A cross shaft turns the lift arms at the nose of a tool carrier, and this is its middle length. From its centre, two crank plates are welded on at 27 mm each side, and arm plates at 211 and 299 mm each side. Their eyes are 120 mm across outside and will be bored to suit. End bosses butt against it at 359 mm each side, with 49.5 mm spigots that enter 15 mm. The bosses turn in bearings centred 379 mm from the middle. When the lift cylinder stalls, it pushes 62 kN on the cranks, 135 mm from the axis. The arms swing through 41 degrees, outdoors. One per machine, 20 a year.

The cylinder pushes in the middle and the bearings are at the ends, so bending decides the section, with torsion a small addition. Seamless S355 tube, 90 mm outside and 50 mm inside, is sawn to 718 mm. A rolled bore can come a millimetre or more off size, too tight for the 49.5 mm spigots, so the tube is ordered with a bore of 50 mm at most, and each end is then bored to 50 mm, 16 mm deep.

With the push taken as a single central load, the bending moment is 31 kN × 0.379 m = 11.8 kN m. The section modulus is 64,750 mm³, which gives 182 MPa. Half the stall torque goes each way and adds 32 MPa of shear, so the combined stress is about 190 MPa. That leaves a margin to yield, which matters because the crank welds sit where the bending is highest.

The 50 mm bore locates the boss spigots with 0.5 mm of play. The 90 mm outside leaves about 15 mm of metal round the tube in each eye.

The part in build123d (millimetres):

```python
"""Rock tube."""

from build123d import *

CUT = Mode.SUBTRACT
END_PLAY = 1
TUB_Y = 415
TUB_T = 8
TUB_IN = TUB_Y - TUB_T
ROCK_D = 90
ROCK_BORE = 50
ROCK_BOSS_L = 50
TRUNNION_PAD_T = 12


def centred(size, middle=0):
    return middle - size / 2, middle + size / 2


ROCK_END = TUB_IN - TRUNNION_PAD_T - END_PLAY
ROCK_COLLAR = ROCK_BOSS_L - 15
bore = ROCK_BORE
outside = ROCK_D
span = centred(2 * (ROCK_END - ROCK_COLLAR))

with BuildPart() as piece:
    with BuildSketch(Plane.XY.offset(span[0])):
        Circle(outside / 2)
        Circle(bore / 2, mode=CUT)
    extrude(amount=span[1] - span[0])

result = piece.part
```
